A patient lying in bed holds a wired handset to run a therapy machine. This is its rear shell. Datum: the joint with the front shell, and the middle of the handset's 200 mm length; y runs toward the screen.

- Circuit board: its rear face is 4.4 in front of the joint, with holes at (±28.5, 36) and (±16, −88). Four 2.9 × 16 tapping screws pass from the back through shell and board into the front shell.
- Outline shared with the front: 72 wide at the screen, 52 at the grip.
- Chip card, 54 × 0.76, goes in at the screen's end, just behind the joint.
- Cord: Ø4.5, entering at the grip's end through a sleeve with a 7 mm neck centred on the joint. A bought clamp plate with two holes 14 apart must grip it at y = −82, so that a pull never reaches the board.
- Dropped now and then; wiped daily.
- 400 a year, so the tool must stay simple.

With 400 a year the shell can carry a small mould, but not one with slides. So every opening in the side walls sits at the rim, where the two mould halves form it: a 55 × 1.6 mm slot for the card, under a small hood, and half of the cord's hole.

It is ABS with a 2.2 mm wall and 2° of draft outside. At 22 mm deep it gives the grip a rounded back.

Four bosses rise past the rim by 4.4 mm, so they clamp the board directly against the front shell. The screw heads sink deep into them and seat 4.2 mm behind the joint. A 16 mm screw then still has about 6 mm left for the front shell, after a 1.6 mm board.

For the cord, two smaller bosses take the clamp's screws, and a thin rib stands between them. The gap from rib to clamp is 3.5 mm, so the 4.5 mm cord is squeezed by 1 mm and held.

CAD program (build123d, mm):

```python
"""Handset back. Its rim lies on z = 0 and its back at +z; its bosses reach past the rim to the board."""

from build123d import *

HAND_L, HAND_HEAD, HAND_GRIP, HAND_FRONT, HAND_BACK, HAND_WALL = 200, 72, 52, 14, 22, 2.2
HAND_BOLTS, HAND_SEAT = [(28.5, 36), (-28.5, 36), (16, -88), (-16, -88)], 4.2
HAND_BOARD_Z = 4.4
CARD_W = 55
CORD_D = 4.5
FACE_RIM, FACE_SUNK, HOOD_W, HOOD_OUT, HOOD_H = 6, 0.4, 60, 5, 6
CORD_CLAMP_Y = -82
CORD_CLAMP_Z = 2
CORD_CLAMP_PITCH = 14
CORD_SQUEEZE = 1
DOWN = (Align.CENTER, Align.CENTER, Align.MAX)


def both_sides(half):
    """The points of a right half, followed by their mirror images."""
    return [*half, *((-p[0], *p[1:]) for p in reversed(half))]


def shape(points):
    """A flat face through the points, looking up."""
    points = [Vector(*p) for p in points]
    area = sum(a.cross(b).Z for a, b in zip(points, points[1:] + points[:1]))
    return Face(Wire.make_polygon(points if area > 0 else points[::-1]))


def drafted(outline, height, draft, edge):
    """A solid on this outline, with draft and a rounded top edge."""
    with BuildPart() as solid:
        extrude(outline, height, taper=draft)
        fillet(solid.faces().sort_by(Axis.Z)[-1].edges(), edge)
    return solid.part


def hand_outline(inset):
    head, grip, end = HAND_HEAD / 2 - inset, HAND_GRIP / 2 - inset, HAND_L / 2 - inset
    with BuildSketch() as outline:
        add(shape(both_sides([(head, end), (head, 26 + inset / 6), (grip + 1, -4 + inset / 6), (grip, -end)])))
        rows = outline.vertices().group_by(Axis.Y)
        for row, radius in zip(rows, (12 - inset, 60 + inset, 40 - inset, 12 - inset)):
            fillet([v for v in outline.vertices() if abs(v.Y - row[0].Y) < 0.01], radius)
    return outline.sketch


def shell_body(height, inset):
    """A shell's outside, or with its wall as inset, the room in it. The hood round the card's slot stands out at the head."""
    with BuildSketch() as hood:
        with Locations((0, HAND_L / 2 - HOOD_OUT)):
            RectangleRounded(HOOD_W - 2 * inset, 4 * HOOD_OUT - 2 * inset, 4 - inset)
    with BuildPart() as body:
        add(drafted(hand_outline(inset), height - inset, 2, (7 if height == HAND_BACK else 4.5) - inset))
        add(drafted(hood.sketch, HOOD_H - inset, 2, 3 - inset))
        if height == HAND_FRONT and not inset:
            extrude(Plane.XY.offset(height - FACE_SUNK) * hand_outline(FACE_RIM), FACE_SUNK, dir=(0, 0, 1), mode=Mode.SUBTRACT)
    return body.part


def shell_outside(height):
    with BuildPart() as shell:
        add(shell_body(height, 0))
        if height == HAND_BACK:
            with BuildSketch(Plane.XY.offset(HAND_SEAT)):
                with Locations(HAND_BOLTS):
                    Circle(2.9)
            extrude(amount=height, taper=-0.6, mode=Mode.SUBTRACT)
    return shell.part


def hollow_shell(height):
    with BuildPart() as shell:
        add(shell_body(height, 0))
        add(shell_body(height, HAND_WALL), mode=Mode.SUBTRACT)
        # Half of the cord's way in.
        with Locations((0, -HAND_L / 2, 0)):
            Cylinder(3.5, 8, rotation=(90, 0, 0), mode=Mode.SUBTRACT)
    return shell.part


CORD_CLAMP_BOLTS = both_sides([(CORD_CLAMP_PITCH / 2, CORD_CLAMP_Y)])

with BuildPart() as back:
    add(hollow_shell(HAND_BACK))
    with BuildSketch(Plane.XY.offset(-HAND_BOARD_Z)):
        with Locations(HAND_BOLTS):
            Circle(4.1)
    extrude(amount=HAND_BACK + HAND_BOARD_Z, taper=-0.6)
    add(shell_outside(HAND_BACK) + Box(HAND_HEAD, HAND_L, 10, align=DOWN, mode=Mode.PRIVATE), mode=Mode.INTERSECT)
    with BuildSketch(Plane.XY.offset(-HAND_BOARD_Z)):
        with Locations(HAND_BOLTS):
            Circle(1.7)
    extrude(amount=HAND_BOARD_Z + HAND_SEAT, taper=0.6, mode=Mode.SUBTRACT)
    extrude(Plane.XZ.offset(5 - HAND_L / 2) * shape(both_sides([(CARD_W / 2 + 0.1, 0), (CARD_W / 2, 1.6)])), 6 + HOOD_OUT, dir=(0, 1, 0), mode=Mode.SUBTRACT)
    # Two bosses, and a rib between them against which the clamp squeezes the cord
    floor, saddle = HAND_BACK - HAND_WALL, CORD_CLAMP_Z + CORD_D - CORD_SQUEEZE
    with BuildSketch(Plane.XY.offset(saddle)):
        with Locations((0, CORD_CLAMP_Y)):
            Rectangle(CORD_CLAMP_PITCH, 1.2)
    extrude(amount=floor + 0.3 - saddle, taper=-0.6)
    for radius, taper, mode in ((2.7, -0.6, Mode.ADD), (1.15, 0.6, Mode.SUBTRACT)):
        with BuildSketch(Plane.XY.offset(CORD_CLAMP_Z)):
            with Locations(CORD_CLAMP_BOLTS):
                Circle(radius)
        extrude(amount=floor + 0.3 - CORD_CLAMP_Z, taper=taper, mode=mode)

result = back.part
```
